In a replaceable dosing cartridge this piston travels 52.6 mm in a polished PP bore of 24.6 mm, sealing reagents at up to 1 bar with no more than 8 N of drag. Above the cylinder's floor a 22.4 mm boss rises 4.3 mm and should be filled round closely; the rod passes a 17.6 mm guide, and at the stroke's end the drive lid's underside is 89.5 mm above the floor, with an 8.8 mm hole, its top 8.8 mm higher, and a sliding keyhole plate (9 mm wide end, 4.8 mm slot) 2.6 to 5.4 mm above the underside. The lid pushes with up to 55 N and the plate pulls with 12 N; metal is barred, and 15,000 a year, plus spares, must be cheap.

A separate seal would add a piece to a throwaway cartridge, so lip and rod are one LDPE moulding, soft enough for the lip to give way in the bore.

The lip is 24.94 mm across, 0.17 mm of press a side, on a skirt 4 mm long and 0.5 to 0.8 mm thick. Its drag is estimated at 5 N, to be tested. The skirt passes round the boss and the crown lands on it, which leaves 0.3 mm under the lip.

The rod is a cross of 2 mm ribs, 17 mm wide. With LDPE at 200 MPa it buckles at about 200 N, well above 55 N. Its shoulder takes the lid's push. Above it a 4.5 mm neck and an 8.5 mm button take the pull; the button sits 0.15 mm lower than the plate's top, so the plate springs against it without play.

The wiping edge is moulded in an unsplit ring, with the seam 0.8 mm behind it.

The part in OpenSCAD (millimetres):

```openscad
// Piston, lip down. z = 0 is the lip's lower edge, 0.3 mm above the cylinder's floor at the stroke's end.

$fn = 96;

PLAY = 0.3;
DECK = 47.4;
BORE = 24.6;
CYLINDER_WALL = 1.3;
CYLINDER_Z = DECK - 0.8;
// a skirt that thins to its wiping edge and drags about 5 N
LIP_T = 0.8;
LIP_LEN = 4;
LIP_H = 0.2;
LIP_PRESS = 0.17;
LIP_PARTING = 1;  // the mould's seam lies this high, on the dry side
FLOOR_RISE = LIP_LEN + PLAY;  // the cylinder's boss fills the piston's skirt, so that air leaves first
MM_PER_ML = 1000 / (PI * BORE^2 / 4);
SET_ML = 15;
STROKE = SET_ML * MM_PER_ML;
PISTON_Z = CYLINDER_Z + CYLINDER_WALL + FLOOR_RISE - LIP_LEN + STROKE;
ROD_D = 17;
ROD_RIB = 2;
BUTTON_D = 8.5;
ROD_NECK_D = 4.5;
HEAD_H = 5.8;
INNER_H = 89.5;
OVERRUN = 0.5;  // the piston lands on the boss this much before the lid would meet the sleeve that guides the rod
LID_Z = DECK + INNER_H + OVERRUN + STROKE;
LID_H = 8.8;
CHANNEL_FLOOR = 2.2;
SLIDE_TOP = 5.4;
LOCK_PRELOAD = 0.15;

lip = BORE / 2 + LIP_PRESS;
head = BORE / 2 - 0.15;
rod = ROD_D / 2;
button = BUTTON_D / 2;
lid = LID_Z - PISTON_Z;
neck_from = lid + CHANNEL_FLOOR - 0.2;
neck_to = lid + SLIDE_TOP - LOCK_PRELOAD;

// the rounded corner between the head's underside and the leaning skirt
skirt_r = 0.3;
skirt_lean = atan(0.05 / (LIP_LEN - 1.6));
skirt_corner = [
    for (i = [0 : 12])
        let (a = 90 - (90 - skirt_lean) * i / 12)
        [head - LIP_T - skirt_r / tan(45 + skirt_lean / 2) + skirt_r * cos(a),
         LIP_LEN - skirt_r + skirt_r * sin(a)]
];

// Revolves (radius, height) points about the z axis.
module turn(profile) {
    rotate_extrude() polygon(profile);
}

module rod_section() {
    intersection() {
        union() {
            square([ROD_D, ROD_RIB], center = true);
            polygon([
                [ROD_RIB / 2 - 0.15, -rod], [ROD_RIB / 2, 0], [ROD_RIB / 2 - 0.15, rod],
                [0.15 - ROD_RIB / 2, rod], [-ROD_RIB / 2, 0], [0.15 - ROD_RIB / 2, -rod]
            ]);
        }
        circle(rod - 0.01);
    }
}

module piston() {
    turn(concat(
        [[0, LIP_LEN]],
        skirt_corner,
        [
            [head - LIP_T + 0.05, 1.6], [lip - 0.65, 0], [lip - 0.15, 0], [lip, LIP_H],
            [lip - 0.23, LIP_PARTING], [head, HEAD_H - 0.4], [0, HEAD_H]
        ]
    ));

    translate([0, 0, HEAD_H - 1])
        linear_extrude(lid - HEAD_H) rod_section();

    turn([
        [0, lid - 2.4], [rod, lid - 2], [rod, lid - 0.1], [button + 1.2, lid], [button, lid],
        [button, neck_from], [ROD_NECK_D / 2, neck_from + 0.1], [ROD_NECK_D / 2, neck_to],
        [button, neck_to], [button, lid + LID_H - 0.4], [button - 0.4, lid + LID_H - 0.1],
        [0, lid + LID_H]
    ]);
}

piston();
```
